- Stops a quadcopter arm from rolling about its own length where the body holds it.
- The arm is a 25 mm square tube between two body plates 31.5 mm apart. The tube's axis lies 15 mm above the lower plate. One of these pieces goes on each side.
- Datum: the motor's axis, at the arm's far end. M3 cross bolts pass through the tube's axis at 333 and 353 mm. The plates' edge lies at 323 mm.
- Screw heads on the lower plate leave 3 mm beside the tube.
- The 55 N thrust goes through other pieces; this one sees gusts and knocks that twist the arm.
- A damaged arm must slide straight out with it.
- 2,400 a year.

To resist roll, the piece has to touch both plates, so its height is the full 31.5 mm of the bay. With one on each side of the tube, the arm bears on the plates over a 30 mm width.

It is 2.5 mm 6061-T6 sheet, which fits the 3 mm beside the tube. Laser cutting gives the height and both holes in one pass; tumbling takes off the burr, and anodising protects it.

The cheek is 57 mm long, from 323 to 380 mm, so it ends flush with the plates' edge and covers both bolts. The 3.2 mm holes lie 15 mm above its lower edge, 0.75 mm below mid-height, to match the tube's axis. It has no tabs or hooks, and its corners have a 3 mm radius, so it slides out with the arm.

The model, in CadQuery:

```python
"""Root cheek. As high as the bay: it bears on both plates and keeps the arm from rolling, and slides out with the arm.

It lies flat: x runs outward along the arm, with 0 at the motor's axis, and y runs up from the tube's axis.
"""

import cadquery as cq

SHEET = 2.5
M3_CLEAR = 3.2
TUBE = 25
LEAD_GAP = 4
BAY_H = SHEET + TUBE + LEAD_GAP
CHEEK_OUT = TUBE / 2 + SHEET  # from the tube's axis to the outside of its cheeks, and down to the lower plate
ROOT_BOLTS = (-353, -333)
ROOT_CHEEK_IN, ROOT_CHEEK_END, ROOT_CHEEK_R = -380, -323, 3

cheek = (
    cq.Workplane("XY")
    .center((ROOT_CHEEK_IN + ROOT_CHEEK_END) / 2, BAY_H / 2 - CHEEK_OUT)
    .rect(ROOT_CHEEK_END - ROOT_CHEEK_IN, BAY_H)
    .extrude(SHEET)
    .edges("|Z")
    .fillet(ROOT_CHEEK_R)
)
bolts = (
    cq.Workplane("XY")
    .pushPoints([(s, 0) for s in ROOT_BOLTS])
    .circle(M3_CLEAR / 2)
    .extrude(SHEET)
)

result = cheek.cut(bolts)
```
